Under the head of a turntable drive, a 2 mm steel disc is run up the spindle until it backs a set of hanger bars. Two of these parts, one above and one below, hold the disc at its height.

- Spindle thread: M45 × 1.5.
- They must clamp the disc squarely and be reset by hand between jobs.
- Below the disc there is 13.8 mm to the lid, where screw heads begin at radius 38. Above it, the bars' inner ends may come in to radius 36.
- A tool can reach them only from the side, through those gaps.
- Axial load: 12 kN at most, if the disc's rim at radius 95 alone held up eight bars with 160 N each at radius 500 and their inner ends at radius 45.
- Dry, dusty rooms; lightly oiled.
- 200 a year.

Both places allow the same part, so I size it for the tighter limits: 64 mm across, inside radius 36, and 9.5 mm high, which leaves 4.3 mm over the lid.

That height gives six turns of M45 × 1.5. Even with half the thread's cylinder counted, π × 45 × 9.5 / 2 = 670 mm², 12 kN is only 18 MPa. Plain free-cutting steel will do; it turns quickly and is blackened.

The clamping face is flat and 9 mm wide. It is turned in the same chucking as the thread, so the two are square and the disc is not tilted. The other face slopes down to the rim over the outer 7 mm.

For the tool there is one radial hole in the rim, 4 mm across and 5 deep, for a flat hook spanner that passes under the disc. It leaves 4.5 mm of wall to the thread.

The model, in OpenSCAD:

```openscad
// Ring nut. M45 x 1.5; two of them clamp the disc between their flat faces.

$fn = 192;
eps = 0.01;

RING_D = 64;
RING_H = 9.5;
RING_CONE = [7, 2.5];
RING_HOLE = 4;
RING_HOLE_DEPTH = 5;
TOP_THREAD = 45;

RING_OUTSIDE = [
    [RING_D / 2 - 0.5, 0],
    [RING_D / 2, 0.5],
    [RING_D / 2, RING_H - RING_CONE[1]],
    [RING_D / 2 - RING_CONE[0], RING_H]
];
RING_HOLE_Z = (RING_H - RING_CONE[1]) / 2;

bore = TOP_THREAD / 2;

module ring() {
    difference() {
        rotate_extrude()
            polygon(concat([[bore, 0]], RING_OUTSIDE, [[bore, RING_H]]));

        // for a flat hook spanner, which passes under the disc
        translate([RING_D / 2 - RING_HOLE_DEPTH, 0, RING_HOLE_Z])
            rotate([0, 90, 0])
                cylinder(d = RING_HOLE, h = RING_HOLE_DEPTH + eps);
    }
}

ring();
```
